A robot vacuum runs on two driven wheels, 100,000 a year, each carrying up to 13 N and 0.4 N m among dust and hair. The steel shaft is 5.97 mm across, with a flat 2.3 mm from its axis over the last 12 mm and an M3 thread in its end. From that end, the bearing's boss begins 14.7 mm inboard and the wall of the wheel's well stands 7 mm outboard. The well's inner wall stands 11.3 mm inboard, with an upright slot 13 mm wide in which the hub rises and falls. A soft tyre, 64 mm outside, 12.8 mm wide and about 56 mm in the bore, is pushed on from the inboard side. It lies from 10 mm inboard to 2.8 mm outboard of the shaft's end. It has six half-round grooves, 2.4 mm across, in its bore.

ABS is stiff enough for 13 N and cheap to mould. The rim is 57 mm across, so the tyre is stretched on. Six half-round keys stop it from creeping round, and a flange 60 mm across stops it from walking outward.

A 1.8 mm web joins rim and hub near the outboard side, with ten ribs 1.3 mm thick behind it. The web bears on the shaft's end, and an M3 screw through it holds the wheel.

Torque passes through a D-shaped bore. On half the flat's width, 0.4 N m / 1.3 mm gives 310 N over 1.9 × 12 mm, a mean of about 14 MPa, and more near the web. The hub therefore uses the flat's whole 12 mm. It ends 2.7 mm short of the bearing's boss. The bore is straight over all 12 mm, 6 mm across and 2.3 mm from axis to flat, so the shaft slides in with 0.03 mm to spare across and the whole flat bears. The flat's edge sees about twice the mean, 27 MPa, against a yield of about 40 MPa. The core pin has no draft, so it is polished to let the hub slip off.

Even the ribs' 0.6° of draft is too much for a bore with this torque. It would leave the flat 0.13 mm clear at the mouth, while the 2.6 mm of ABS behind the flat gives only about 0.05 mm before it yields, so only about 5 mm next to the web would bear. There 310 N over 1.9 × 5 mm is a mean of 33 MPa and about twice that at the flat's edge, well past the yield, and the wheel would work loose.

The model, in CadQuery:

```python
"""Wheel. About z, from the tyre's inboard face."""

from math import radians, sqrt, tan
import cadquery as cq

RIB_DRAFT = 0.6
RIB_ROUND = 0.6
CLEAR = 3.2
WHEEL_X = 112
TYRE_WIDE = 14
RIM_D = 57
TREADS = 18
CASE_X = 80
AXLE_D = 6
AXLE_ENDS = (0.5, 42)
AXLE_FLAT = (30, 2.3)


def lean(height, draft=RIB_DRAFT):
    return abs(height) * tan(radians(draft))


hub_in, hub_out = AXLE_FLAT[0] - WHEEL_X + CASE_X, AXLE_ENDS[1] - WHEEL_X + CASE_X
web, r = TYRE_WIDE - 4, RIM_D / 2

wheel = (
    cq.Workplane("XZ")
    .polyline([
        (0, hub_in), (4.9, hub_in), (5.1, web), (r - 1.8, web), (r - 1.65, 0), (r, 0),
        (r + 0.15, TYRE_WIDE - 1.2), (r + 1.5, TYRE_WIDE - 1.2), (r + 1.5, TYRE_WIDE),
        (r - 1.8, TYRE_WIDE), (r - 2, web + 1.8), (0, web + 1.8),
    ])
    .close()
    .revolve(360, (0, 0), (0, 1))
)

ribs = (
    cq.Workplane("XY", origin=(0, 0, web))
    .polarArray(r / 2 + 1.6, 0, 360, 10)
    .rect(23, 1.3)
    .extrude(1.5 - web, taper=RIB_DRAFT)
)
wheel = (
    wheel.union(ribs)
    .edges(cq.selectors.BoxSelector((1 - r, 1 - r, 1.6), (r - 1, r - 1, web + 1.9)))
    .fillet(RIB_ROUND)
)

# keys for the tyre
key_high = TYRE_WIDE - 1.2
key = cq.Solid.makeCone(1.2, 1.2 - lean(key_high), key_high, cq.Vector(0, 0, key_high), cq.Vector(0, 0, -1))
keys = (
    cq.Workplane("XY")
    .polarArray(r - 0.2, 180 / TREADS, 360, TREADS // 3)
    .eachpoint(lambda loc: key.moved(loc))
)
wheel = wheel.union(keys)

# D bore for the axle's flat
flat = AXLE_FLAT[1]
half = sqrt((AXLE_D / 2) ** 2 - flat**2)
bore = (
    cq.Workplane("XY", origin=(0, 0, hub_in))
    .moveTo(flat, -half)
    .lineTo(flat, half)
    .threePointArc((-AXLE_D / 2, 0), (flat, -half))
    .close()
    .extrude(hub_out - hub_in)  # straight, on a polished core pin, so that the whole flat bears
)
screw = cq.Workplane("XY").circle(CLEAR / 2).extrude(TYRE_WIDE)  # for the screw

result = wheel.cut(bore).cut(screw)
```
